Two of these go into each toy robot, 400,000 a year. Each closes a gear case in a foot and holds the free ends of its shafts. Places are (behind the leg's centreline, above the floor). Depths count from the closing plane into the lid; negative ones lie in the case; mm.

- Pins Ø1.5, with depths of pin end and gear end: (13.14, 33.40) 6.6, 4.7; (5.44, 26.94) 2.4, -0.6; (2, 17.5) -1.4, -4.6; (-8.05, 17.65) and (12.05, 17.65) -1.4, -7.6.
- Axles Ø2 end 14 deep at (-18, 10) and (22, 10). Tyres Ø20 on rims 8 deep turn there.
- Motor can 20.1 x 15.1 x 25, its axis in the plane, flats parallel to it; front face centred at (10.20, 47.20), leaning 12° forward as it rises. Bosses on its axis: Ø6.15 x 1.6 in front, Ø10 x 2 behind.
- 2 mm screws enter from this side at (-4.4, 8), (8.4, 8), (22, 41.8).
- The leg shell has Ø4.5 sockets in line with the axles, rims 12.95 deep.
- Tooth forces reach 14 N.

Four of the five gears end before the closing plane, so a plain tray would leave their pins hanging from one end. I let the lid reach in after them: posts of 3.4 mm at the tip, the longest standing 7.45 mm past the plane. Each stops 0.15 mm from its gear and has a blind hole for the pin. They thicken by 1° a side towards the root, which stiffens them and frees them from the mould. The program adds them after it cuts the tyre openings. Cut later, the openings would shave the flanks of the two posts beside the tyres as far as 1 mm past the plane and leave a ledge there, 0.15 mm deep, that catches in the steel. Fully round, those two still clear the tyres by over 0.5 mm.

The tray itself need only clear the rims and the motor, so it is 9.6 mm deep with a 1.3 mm wall, in ABS, drawn straight out. At the axles it steps out to shoulders at 12.9 mm, with 4.4 mm pegs that hold the axles' ends inside and enter the leg's sockets outside. Half the motor's pocket is here, and closing the lid traps the can. Screw heads sink into columns over a 1.3 mm floor. Openings for tyres and motor lean 3° for a clean shut-off in the mould.

CAD program (FreeCAD, mm):

```python
"""Gear case lid."""

import math
import FreeCAD as App
import Part
from FreeCAD import Vector

DRAFT, BOSS_DRAFT, PIN_DRAFT = 1, 0.8, 0.65
SHUT_DRAFT = 3  # at the openings for tyres and motor, where steel shuts on steel
INSIDE_R = 0.65  # half the wall
SPIGOT = 0.8  # how far a screw boss enters the other shell
SMALL = dict(d=2.0, boss=4.0, well=4.4, tube=6.6, floor=1.3)  # bosses for 2 x 6 tapping screws
TYRE_D = 20
WHEELS = [(-18, TYRE_D / 2), (22, TYRE_D / 2)]
MODULE = 0.5
MESH_PLAY = 0.05
PINION_Z = 10
GEAR_Z = 30
WHEEL_Z = 20
GEAR_W = 2.4
GEAR_PIN = (1.5, 12)
AXLE = (2, 28)
LAST_GEAR, MIDDLE_WAY, CROWN_WAY, MOTOR_WAY = (2, 17.5), 70, 40, 102  # each shaft's direction from the one before
MIDDLE_X, LAST_X, IDLER_X = -3, -7, -11
MOTOR = (20.1, 15.1, 25)
MOTOR_BOSS = 6.15
MOTOR_FACE = 14.1
MOTOR_GRIP = 16
CASE_X, CASE_BULGE, CASE_WALL, CASE_PEG = 9.6, 12.9, 1.3, (4.4, 14.9)
CASE = [(-22.5, 4.6, 2.4), (26.5, 4.6, 2.4), (26.5, 16, 3), (21.8, 26, 1), (25.6, 40, 4), (25, 45, 3), (21.5, 50, 1), (18, 65.2, 2.4), (13.9, 65.9, 1), (11.4, 75.1, 2.4), (-2.3, 72.2, 2.4), (-0.8, 62.8, 1), (-4.3, 60.5, 2.4),
        (0.5, 37, 1), (-4.3, 30.5, 3), (-5, 27.2, 1), (-14, 27.2, 5), (-22.5, 15, 3)]
GEAR_BAY = [*CASE[-5:], *CASE[:6], (21.8, 49.5, 2.4), (-1.1, 44.6, 2.4)]  # the part of it below the motor's face
CASE_SCREWS = [(-4.4, 8), (8.4, 8), (22, 41.8)]
X = Vector(1, 0, 0)
Z = Vector(0, 0, 1)
SIDE = App.Placement(Vector(0, 0, 0), App.Rotation(Vector(1, 1, 1), 120))  # x along y, y along z, normal +x
FAR = 45


def tan(degrees):
    return math.tan(math.radians(degrees))


def polar(r, degrees, at=(0, 0)):
    return at[0] + r * math.cos(math.radians(degrees)), at[1] + r * math.sin(math.radians(degrees))


def bearing(a, b):
    return math.degrees(math.atan2(b[1] - a[1], b[0] - a[0]))


def rect(u0, u1, v0, v1, *radius):
    return [(u0, v0, *radius), (u1, v0, *radius), (u1, v1, *radius), (u0, v1, *radius)]


def outline(points, grow=0.0):
    """A closed wire through corners (u, v) or (u, v, radius), grown outward."""
    corners = [Vector(p[0], p[1], 0) for p in points]
    ring = list(zip(corners[-1:] + corners[:-1], corners, corners[1:] + corners[:1]))
    turn = math.copysign(1, sum(b.x * c.y - c.x * b.y for _, b, c in ring))
    bends = []
    for (a, b, c), point in zip(ring, points):
        come, go = (b - a).normalize(), (c - b).normalize()
        tip = b + (come + go).cross(Z) * (turn * grow / (1 + come.dot(go)))
        r = max(point[2] + math.copysign(1, come.cross(go).z * turn) * grow, 0.15) if len(point) > 2 else 0
        half = math.acos(come.dot(go)) / 2
        bends.append((tip - come * (r * math.tan(half)), tip + (go - come).normalize() * (r / math.cos(half) - r), tip + go * (r * math.tan(half))))
    edges = []
    for bend, following in zip(bends, bends[1:] + bends[:1]):
        if (bend[0] - bend[2]).Length > 1e-6:
            edges.append(Part.Arc(*bend).toShape())
        edges.append(Part.LineSegment(bend[2], following[0]).toShape())
    return Part.Wire(edges)


def slab(plane, points, start, end, draft=DRAFT, grow=0.0):
    """An outline extruded from start to end; it narrows by the draft, or widens if that is negative."""
    levels = [(start, grow), (end, grow - abs(end - start) * tan(draft))]
    wires = [outline(points, growth).translated(Vector(0, 0, h)) for h, growth in levels]
    return Part.makeLoft(wires, True, True).transformed(plane.toMatrix())


def eased(body, radius):
    """Rounds the edge of the face that lies furthest along x."""
    return body.makeFillet(radius, max(body.Faces, key=lambda f: f.CenterOfMass.x).Edges)


def turned(plane, at, profile):
    """A profile of (radius, height) revolved about the plane's normal through a point."""
    origin = Vector(0, 0, 0)
    face = Part.Face(outline(profile)).rotated(origin, X, 90)
    body = face.revolve(origin, Z, 360).rotated(origin, Z, 37)
    return body.translated(Vector(at[0], at[1], 0)).transformed(plane.toMatrix())


def peg(plane, at, d, start, end, draft=0.0):
    """A round from start to end, d across at its start; it narrows by the draft, or widens if that is negative."""
    return turned(plane, at, [(0, start), (d / 2, start), (d / 2 - abs(end - start) * tan(draft), end), (0, end)])


def sleeve(plane, at, size):
    """The column that a screw's head sits in."""
    return peg(plane, at, size["tube"], 0, FAR, -BOSS_DRAFT)


def wells(plane, places, size):
    """The sinks for the screws' heads from outside, over a floor and a socket for the post."""
    r, hole, seat = size["boss"] / 2 + 0.03, size["d"] / 2 + 0.15, SPIGOT + size["floor"]
    profile = [(0, -0.5), (r, -0.5), (r, SPIGOT), (hole, SPIGOT), (hole, seat), (size["well"] / 2, seat), (size["well"] / 2 + 30 * tan(BOSS_DRAFT), seat + 30), (0, seat + 30)]
    return [turned(plane, at, profile) for at in places]


STAGE = MODULE * (PINION_Z + GEAR_Z) / 2 + MESH_PLAY
MIDDLE_GEAR = polar(STAGE, MIDDLE_WAY, LAST_GEAR)
CROWN_GEAR = polar(STAGE, CROWN_WAY, MIDDLE_GEAR)


def idler_at(wheel):
    """Above the line from the last pinion to a wheel, in mesh with both."""
    span, last = math.dist(LAST_GEAR, wheel), MODULE * (GEAR_Z + WHEEL_Z) / 2 + MESH_PLAY
    lift = math.degrees(math.acos((STAGE**2 + span**2 - last**2) / (2 * STAGE * span)))
    return polar(STAGE, bearing(LAST_GEAR, wheel) + math.copysign(lift, wheel[0] - LAST_GEAR[0]), LAST_GEAR)


IDLERS = [idler_at(wheel) for wheel in WHEELS]
CROWN_BACK = 4.7
IDLER_HUB = 3.4
PINS = [(CROWN_GEAR, -5.4, CROWN_BACK), (MIDDLE_GEAR, -9.6, MIDDLE_X + GEAR_W), (LAST_GEAR, -13.4, LAST_X + GEAR_W), *[(at, -13.4, IDLER_X + IDLER_HUB) for at in IDLERS]]


def along_motor(points):
    """From (across, along the motor's axis from its face) to the case's y and z."""
    return [(*polar(p[0], MOTOR_WAY - 90, polar(MOTOR_FACE + p[1], MOTOR_WAY, CROWN_GEAR)), *p[2:]) for p in points]


MOTOR_PLANE = App.Placement(Vector(0, *along_motor([(0, 0)])[0]), App.Rotation(X, MOTOR_WAY - 90))


def case_openings():
    """The ways for the wheels and for the motor's rear end. Each has its size at its far end, and widens toward the seam."""
    _, flats, long = MOTOR
    ways = [(rect(-14, 14, MOTOR_GRIP, long), flats / 2 + 0.03), (rect(-9, 9, long - 1, long + 6), 5.2)]
    wheels = [peg(SIDE, at, TYRE_D + 0.8, CASE_X - CASE_WALL, -1, -SHUT_DRAFT) for at in WHEELS]
    return wheels + [slab(SIDE, along_motor(way), end, -1, -SHUT_DRAFT) for way, end in ways]


def case_shell(standing):
    """The shell, cored out around the columns that stand in the room."""
    (d, flats, long), inside = MOTOR, CASE_X - CASE_WALL
    body = eased(slab(SIDE, CASE, 0, CASE_X), INSIDE_R + CASE_WALL)
    room = eased(slab(SIDE, GEAR_BAY, -1, inside, grow=-CASE_WALL), INSIDE_R)
    body = body.cut(room.cut(standing))
    body = body.cut(eased(slab(SIDE, along_motor(rect(-d / 2, d / 2, 0, long - 2, INSIDE_R + 0.1)), flats / 2 + 0.03, -1, -BOSS_DRAFT), INSIDE_R))
    body = body.cut(peg(MOTOR_PLANE, (0, 0), MOTOR_BOSS + 0.1, -2, 1))
    for opening in case_openings():
        body = body.cut(opening)
    body = body.removeSplitter()
    bosses = [peg(SIDE, at, 3.4, high + 0.15, inside + 0.5, -DRAFT) for at, _, high in PINS]
    body = body.fuse(bosses).removeSplitter()  # after the openings, which would leave a ledge on the two beside the tyres
    body = body.fuse([peg(SIDE, at, CASE_PEG[0] + 1.8, CASE_BULGE, inside, -DRAFT) for at in WHEELS]).removeSplitter()
    tip = [(0, 12), (CASE_PEG[0] / 2 + 0.03, 12), (CASE_PEG[0] / 2, CASE_PEG[1] - 0.4), (CASE_PEG[0] / 2 - 0.3, CASE_PEG[1]), (0, CASE_PEG[1])]
    body = body.fuse([turned(SIDE, at, tip) for at in WHEELS]).removeSplitter()
    shafts = [(at, AXLE, -AXLE[1] / 2) for at in WHEELS] + [(at, GEAR_PIN, start) for at, start, _ in PINS]
    return body.cut([peg(SIDE, at, d + 0.02, start + long + 0.05, start - 0.05, -PIN_DRAFT) for at, (d, long), start in shafts])


lid = case_shell([sleeve(SIDE, at, SMALL) for at in CASE_SCREWS])
lid = lid.cut(wells(SIDE, CASE_SCREWS, SMALL))

result = lid.removeSplitter()
Part.show(result)
```
